- Closes the rear of a servo motor's feedback housing; a fitter removes it to reach the plugs inside.
- Datum: the housing's rear face, 171.5 mm across.
- Eight 13 mm bosses at the screw threads are cut back to a common 149 mm round, each with a metal step 1.7 mm below the face.
- Eight M4 threads, 12 mm deep, lie on a 158 mm circle, evenly spaced.
- A flat rubber gasket, 1 mm thick, lies on the face and must end up 0.8 mm thick, however hard the screws are pulled.
- The turning shaft ends 3 mm below the face, on the axis.
- Hosed with coolant, and knocked by tools and chips.
- 400 a year.

The gasket's squeeze must not depend on the fitter, so metal has to stop the cover. A pilot 2.5 mm long will do it only when the housing has larger bosses than its present 13 mm ones: it lands on the eight steps 1.7 mm down and leaves 0.8 mm for the gasket. It also centres the cover, at 148.92 mm in the 149 mm round. The shaft's end keeps 1.3 mm of air.

The steps need larger bosses to stop a hard pull. On a 13 mm boss, a step meets the pilot on only 8.5 mm² of cast aluminium, and an M4 screw at 3 N m pulls 3.75 kN: up to 440 MPa, less the rubber's share, where the casting yields near 165 MPa. The steps would crush and the gasket would be squeezed below 0.8 mm. Bosses of 16 mm would give 25 mm² a step and 150 MPa, but a pull a tenth harder would bring them to yield. So the housing's designer is asked for bosses of 18 mm, which give 41 mm² and 91 MPa, and the cover's screws are of class 8.8. Such a screw stretches at 5.6 kN, which puts 137 MPa on its step, so the screw gives way first. The pilot fits the wider steps as it is, but the cover must not go on a housing with 13 mm bosses.

The part is round and has one critical step, so it is turned from a sawn slice of 6061, then drilled and countersunk. At 400 a year that needs no pattern or die.

The plate is 173 mm across and 5 mm thick, which leaves 2.65 mm of metal under each countersink. Flush screw heads and a 4 mm outer radius give chips and tools little to catch on. Paint protects the outside.

CAD program (build123d, mm):

```python
"""Rear cover. z = 0 is the plate's underside, 0.8 mm outside the housing's rear face; z points away from the housing."""

import math
from build123d import *

FIT = 0.04  # play of the pilot on each side
LEAD = 0.5  # lead-in chamfer
NOSE_R = 0.4  # root of a turned shoulder
COVER_D, COVER_T, COVER_EDGE_R = 173, 5, 4
COVER_PCD = 158  # M4 screws of class 8.8, which stretch before the steps of 18 mm bosses crush; those of 13 mm bosses crush first
COVER_ANGLES = [45 * k for k in range(8)]
COVER_PILOT_D, COVER_PILOT_L = 149, 2.5
CLEARANCE = {3: 3.4, 4: 4.5, 5: 5.5, 6: 6.6}
SINK_D = 9.2


def polar(r, degrees):
    return r * math.cos(math.radians(degrees)), r * math.sin(math.radians(degrees))


def bolt_circle(d, angles, z=0):
    return [(*polar(d / 2, a), z) for a in angles]


def half_section(*corners):
    """A turned outline through (r, z); "C" or "R" and a size after a corner break it."""
    with BuildSketch(Plane.XZ) as section:
        with BuildLine():
            Polyline(*[c[:2] for c in corners], close=True)
        make_face()
        for r, z, *edge in corners:
            if edge:
                (chamfer if edge[0] == "C" else fillet)(section.vertices().sort_by_distance((r, z, 0))[0], edge[1])
    return section.sketch


COVER_PILOT_R = COVER_PILOT_D / 2 - FIT
COVER_INSIDE = [(0, -COVER_PILOT_L), (COVER_PILOT_R, -COVER_PILOT_L, "C", LEAD), (COVER_PILOT_R, 0, "R", NOSE_R), (COVER_D / 2, 0, "C", LEAD), (COVER_D / 2, COVER_T)]
COVER_OUTSIDE = [(0, COVER_T), (COVER_D / 2, COVER_T, "R", COVER_EDGE_R), (COVER_D / 2, COVER_T - COVER_EDGE_R - 0.2)]

with BuildPart() as cover:
    revolve(half_section(*COVER_INSIDE[:-1], *COVER_OUTSIDE[1::-1]), Axis.Z)
    with Locations(*bolt_circle(COVER_PCD, COVER_ANGLES, COVER_T)):
        CounterSinkHole(CLEARANCE[4] / 2, SINK_D / 2, counter_sink_angle=90)

result = cover.part
```
